Each levelling joint of our flying camera carrier turns in housings like this one; we need 40 a year. Measure from the pivot axis and the housing's front face.

- Front: a sealed ball bearing, 15 x 35 x 11 mm, flush with the face. The next link turns 2 mm ahead.
- Back: a gearmotor with a 42 mm square flange, a 22 mm pilot and four M4 screws on a 32 mm square. Its mounting face lies 30 mm behind the front. The 15 mm pivot pin reaches 20 mm in to meet its shaft.
- Below: a flat seat 22 mm under the axis, with a groove 16 mm wide and 3 mm deep along the axis. Two M4 screws come up 32 mm apart, 16 mm behind the front.
- Above, on half of them: a locking plunger's flange 21 mm over the axis, with two M4 screws 25 mm apart, 16 mm behind the front.

Load: 340 N across the axis, 12 N m about it. Outdoors, in rain.

The bearing and the motor must share one axis, so I mill the housing from a single 6061 block. The 35 mm seat, a 31 mm relief and the 22 mm pilot bore can all be cut from the front in one setting. The relief is 2 mm deep and keeps the wall off the bearing's seal.

The body is 42 mm wide, like the motor's flange, and leaves 3.5 mm beside the bearing. The 12 N m tries to tip it off its seat: over screws 32 mm apart that is 375 N, easy for an M4 in 10.5 mm of thread. A tongue 15.95 mm wide lines the housing up in the groove and takes side load off the screws. It is 2.5 mm high, so the foot seats before the tongue touches bottom.

The plunger's two threads are in every housing, so one piece serves with or without a plunger.

The part in OpenSCAD (millimetres):

```openscad
// Pivot housing. Bearing at z = 0, gearmotor at the far end, foot toward -y.

$fn = 96;
eps = 0.01;

PITCH = [[2, 0.4], [3, 0.5], [4, 0.7], [5, 0.8], [6, 1.0], [8, 1.25], [12, 1.75]];
lead_in = 0.5;
slip = 0.05;  // what the tongue lacks to its groove
bond = 0.02;
ring_top = -22;
// pivot housing
post_w = 42;
post_len = 30;
post_r = 5;
post_bore = 31;
tongue_w = 16;
tongue_h = 3;
post_screws = 16;
post_screw_at = 16;
pivot_bearing = [15, 35, 11];  // 6202-2RS
motor_pilot = 22;
motor_screws = [for (x = [1, -1], y = [1, -1]) [x * 16, y * 16]];
lock_screws = [for (way = [1, -1]) [way * 12.5, 0]];
CENTRE = [[0, 0]];

tongue = (tongue_w - slip) / 2;
root = ring_top - tongue_h + 0.5;

// A face that looks down, at height z; its y runs against the piece's.
module under(z) {
    translate([0, 0, z]) rotate([180, 0, 0]) children();
}

// Round holes, down from z = 0; mouth chamfers them.
module bore(spots, d, depth, mouth = 0) {
    for (p = spots) translate(p) {
        translate([0, 0, -depth]) cylinder(d = d, h = depth + eps);
        if (mouth > 0)
            translate([0, 0, -mouth])
                cylinder(r1 = d / 2, r2 = d / 2 + mouth + eps, h = mouth + eps);
    }
}

// Blind threads, drilled three pitches deeper.
module tap(spots, m, depth) {
    pitch = lookup(m, PITCH);
    bore(spots, m, depth);
    bore(spots, m - pitch, depth + 3 * pitch);
}

module outline() {
    hull() {
        translate([-post_w / 2, ring_top]) square([post_w, post_w / 2]);
        for (way = [1, -1])
            translate([way * (post_w / 2 - post_r), post_w / 2 - post_r]) circle(post_r);
    }
    translate([-tongue, root]) square([2 * tongue, ring_top - root + 1]);
}

difference() {
    translate([0, 0, -post_len]) linear_extrude(post_len) outline();

    bore(CENTRE, pivot_bearing[1] + bond, pivot_bearing[2], lead_in);
    bore(CENTRE, post_bore, pivot_bearing[2] + 2);
    under(-post_len) {
        bore(CENTRE, motor_pilot, post_len, lead_in);
        tap(motor_screws, 4, 7.5);
    }
    translate([0, ring_top, 0]) rotate([90, 0, 0])
        tap([for (way = [1, -1]) [way * post_screws, -post_screw_at]], 4, 10.5);
    translate([0, post_w / 2, -post_screw_at]) rotate([-90, 0, 0])
        tap(lock_screws, 4, 9.5);
}
```
